At the end of a swivel stem, a small cap must clamp the inner rings of two bearings and turn with them, holding against a 1,280 N pull. Its datum is the outer face of the last inner ring, which is 25 mm in the bore with a land out to 30 mm; the stem stops 0.3 mm short of that face and has an M5 thread in its end, and a fixed plate crosses the axis 7 mm beyond the face, tilted 15°, which neither cap nor screw may touch. The place is enclosed, and 300 are needed each year.

Space under the tilted plate sets the shape. At 15 mm radius the plate is only 7 − 15 × tan 15° = 3.0 mm from the bearing face, so a flat 4 mm disc would hit it. The cap is therefore 2.5 mm thick at its 30 mm rim and rises to 4 mm at a 16 mm crown. That leaves about 0.5 mm at the rim and 0.8 mm at the crown.

A countersunk M5 screw ends flush with the crown. At 4 N·m it clamps with about 4 / (0.2 × 0.005) = 4 kN, three times the pull. The 0.3 mm gap at the stem makes sure that the force goes through the inner rings.

With so little thickness under the screw head, I use 42CrMo4. The cap is turned from bar with the clamping face first; crown and countersink follow after parting, and it is blackened.

CAD program (build123d, mm):

```python
"""Stem cap."""

import math
from build123d import *

LEAD_IN = 0.5  # chamfer round the clamping face
CLEARANCE = {3: 3.4, 4: 4.5, 5: 5.5}
STEM_SHOULDER_D = 30
STEM_CAP_T, STEM_CAP_RIM, STEM_CAP_CROWN, STEM_CAP_SINK = 4, 2.5, 16, 11.2


def contour(corners):
    """A turned outline with its chamfers cut. Corners are (diameter, z), (diameter, z, chamfer) or (diameter, z, "R", radius)."""
    points = []
    for k, (d, z, *size) in enumerate(corners):
        if len(size) != 1:
            points.append((d, z, *size))
            continue
        for other in (corners[k - 1], corners[(k + 1) % len(corners)]):
            run = math.hypot((other[0] - d) / 2, other[1] - z)
            points.append((d + (other[0] - d) * size[0] / run, z + (other[1] - z) * size[0] / run))
    return points


def half_section(corners):
    with BuildSketch(Plane.XZ) as section:
        Polygon(*[(d / 2, z) for d, z, *_ in contour(corners)], align=None)
        for d, z, _, radius in [corner for corner in corners if len(corner) == 4]:
            fillet(section.vertices().sort_by_distance((d / 2, z, 0))[0], radius)
    return section.sketch


STEM_CAP_SECTION = [
    (CLEARANCE[5], 0), (STEM_SHOULDER_D, 0, LEAD_IN), (STEM_SHOULDER_D, STEM_CAP_RIM), (STEM_CAP_CROWN, STEM_CAP_T),
    (STEM_CAP_SINK, STEM_CAP_T), (CLEARANCE[5], STEM_CAP_T - (STEM_CAP_SINK - CLEARANCE[5]) / 2),
]

with BuildPart() as cap:
    revolve(half_section(STEM_CAP_SECTION), Axis.Z)

result = cap.part
```
